Up to 29.8 kN passes through this part from an air cylinder's rod to a chuck plate in vacuum, and it closes the moving end of the bellows between them, helium-tight. From the plate end, the plate's socket is 42 mm across and 7 mm deep, with through holes for four vented M6 screws, drilled from end to end, on a 28 mm circle from 0° and a 4 mm dowel at 45°, all open to atmosphere when the lock is vented; the bellows, 76 mm outside, 51 mm inside, with 0.13 mm diaphragms, ends at 121 mm; the rod enters from the far end and stops at 88 mm on a 26 × 19 mm shim 1 mm thick, with a 28 mm nose 10 mm long, M30 × 1.5 over the next 32 mm, then a 32 mm shank. A guide fork, 14 mm high and 44 mm wide, sits 30 mm from the axis at 0°, centred at 135 mm, on two M6 screws 30 mm apart; the part must enter through an 80 mm bore, and 120 are needed a year.

Thrust and vacuum tightness both favour one solid piece, turned from 304 with a blind bore for the rod, so no joint lies between air and vacuum there. Inside the bellows, the thinnest wall round the bore is 5.7 mm.

The rod presses on the shim: 29,826 N / 247 mm² = 121 MPa, within what 304 bears. A thread alone would let the plate tilt, so close bores of 28 and 32 mm guide the rod at either end of it.

The 76 mm hub passes the 80 mm entry. Its weld lip is 0.5 mm thick on a 73 mm neck, so it melts together with the thin diaphragm. The flat for the fork takes only the hub's last 14 mm and stays clear of that neck.

An O-ring groove of 39 mm diameter near the plate end stops air that comes through the plate's screw holes. A slot 0.5 mm deep across the end face lets trapped gas out to two of the screws.

CAD program (build123d, mm):

```python
"""Rod coupling."""

from math import cos, radians, sin
from build123d import *

EDGE = 0.5
BARREL_D = 150
GASKET_W = 2.65
END_M, END_L, END_IN = 30, 42, 54
NOSE_D = 28
NOSE_L = 10
SHANK_D = 32
SHIM_T = 1
FORK_X = 30
FORK_L = 24
FORK_H = 14
FORK_SCREW_Y = 15
FORK_TAP = (6, 1, 15, 17)
LID_RECESS_H = 11
BELLOWS_D = 76
BELLOWS_L = 100
LIP_T, LIP_NECK_D, LIP_NECK_H = 0.5, 73, 3  # weld lips
FOOT_T = 8
VENT_W, VENT_H = 3.2, 0.5
STEM_D = 42
STEM_IN = 7
STEM_GROOVE = (39, 2, GASKET_W)
STEM_CIRCLE, STEM_SCREWS, STEM_TAP = 28, 4, (6, 1, 12, 15)
DOWEL_D = 4
DOWEL_IN = 8
HUB_H = 21
HUB_RUN_OUT = 5
HUB_SPARE_D = 17
HUB_SPARE = 2
CHUCK_T = 21
CHUCK_GAP = 4
CHUCK_BOSS_H = 5
POST_H = 15
Z_CHUCK = POST_H
Z_LID = Z_CHUCK + CHUCK_T + CHUCK_GAP
CHUCK_H = CHUCK_T + CHUCK_BOSS_H
Z_STEM = Z_CHUCK + CHUCK_H - STEM_IN
Z_FOOT = Z_LID + LID_RECESS_H - FOOT_T
FOOT_H = FOOT_T + EDGE + LIP_NECK_H + LIP_T
Z_BELLOWS = Z_FOOT + FOOT_H
Z_HUB = Z_BELLOWS + BELLOWS_L
Z_FORK = Z_HUB + HUB_H - FORK_H / 2
BARREL_R = BARREL_D / 2
STEM_L = Z_HUB - Z_STEM
COUPLING_L = STEM_L + HUB_H
HUB_FLOOR = COUPLING_L - END_IN - SHIM_T
UP = (Align.CENTER, Align.CENTER, Align.MIN)


def circle_of(d, count, start=0):
    return [(d / 2 * cos(radians(start + 360 * i / count)), d / 2 * sin(radians(start + 360 * i / count))) for i in range(count)]


FORK_AT = [(0, FORK_SCREW_Y), (0, -FORK_SCREW_Y)]
STEM_AT, DOWEL_AT = circle_of(STEM_CIRCLE, STEM_SCREWS), circle_of(STEM_CIRCLE, 1, 45)


def shaft(d, z0, z1, low=EDGE, high=EDGE):
    """One diameter with a chamfer at each end; 0 leaves that end square."""
    return list(dict.fromkeys([(d - 2 * low, z0), (d, z0 + low), (d, z1 - high), (d - 2 * high, z1)]))


def bore(d, z0, z1, low=EDGE, high=EDGE):
    return [(2 * d - x, z) for x, z in shaft(d, z0, z1, low, high)]


def hub_inside(thread_d):
    return (bore(NOSE_D, HUB_FLOOR, HUB_THREAD[0], 0, 0) + bore(thread_d, *HUB_THREAD, 0, 0)
            + bore(SHANK_D, HUB_THREAD[1], COUPLING_L, 0))


COUPLING_OUT = shaft(STEM_D - 0.06, 0, STEM_L, EDGE, 0) + shaft(BELLOWS_D, STEM_L, COUPLING_L, 0)
COUPLING_RUN_OUT = (END_M + 0.5, HUB_FLOOR + NOSE_L - HUB_SPARE, HUB_RUN_OUT)
HUB_THREAD = (sum(COUPLING_RUN_OUT[1:]), HUB_FLOOR + END_L)
HUB_NECK = (LIP_NECK_D, STEM_L + LIP_T, LIP_NECK_H)


def revolved(points, mode=Mode.ADD):
    with BuildSketch(Plane.XZ) as section:
        with BuildLine():
            Polyline([(d / 2, z) for d, z in points], close=True)
        make_face()
    revolve(section.sketch, Axis.Z, mode=mode)


def turned(outline, mode=Mode.ADD):
    revolved([(0, outline[0][1]), *outline, (0, outline[-1][1])], mode)


def bored(outline):
    turned(outline, Mode.SUBTRACT)


def grooved(from_d, *grooves):
    for d, z, w in grooves:
        revolved([(from_d, z), (d, z), (d, z + w), (from_d, z + w)], Mode.SUBTRACT)


def on_top(points, z):
    return Locations([Pos(x, y, z) for x, y in points])


def underneath(points, z=0):
    return Locations([Pos(x, y, z) * Rot(180, 0, 0) for x, y in points])


def radial(angle, z, r=BARREL_R):
    """A place at radius r from the axis: its z points outward, its x down, towards the plate end."""
    return Rot(0, 0, angle) * Pos(r, 0, z) * Rot(0, 90, 0)


def drilled(d, depth):
    Cylinder(d / 2, depth, align=(Align.CENTER, Align.CENTER, Align.MAX), mode=Mode.SUBTRACT)


def tapped(d, pitch, thread_depth, drill_depth):
    drilled(d, thread_depth)
    drilled(round(d - pitch, 1), drill_depth)


with BuildPart() as coupling:
    turned(COUPLING_OUT)
    bored(hub_inside(END_M))
    with on_top([(0, 0)], HUB_FLOOR):
        drilled(HUB_SPARE_D, HUB_SPARE)
    grooved(HUB_SPARE_D, COUPLING_RUN_OUT)
    grooved(STEM_D, STEM_GROOVE)
    grooved(BELLOWS_D, HUB_NECK)
    with Locations(radial(0, Z_FORK - Z_STEM, FORK_X)):
        Box(FORK_H, BELLOWS_D, FORK_L, align=UP, mode=Mode.SUBTRACT)
        with on_top(FORK_AT, 0):
            tapped(*FORK_TAP)
    with underneath(STEM_AT):
        tapped(*STEM_TAP)
    with underneath(DOWEL_AT):
        drilled(DOWEL_D - 0.02, DOWEL_IN + 1)
    Box(STEM_D, VENT_W, VENT_H, align=UP, mode=Mode.SUBTRACT)  # vents the joint through two of the screws

result = coupling.part
```
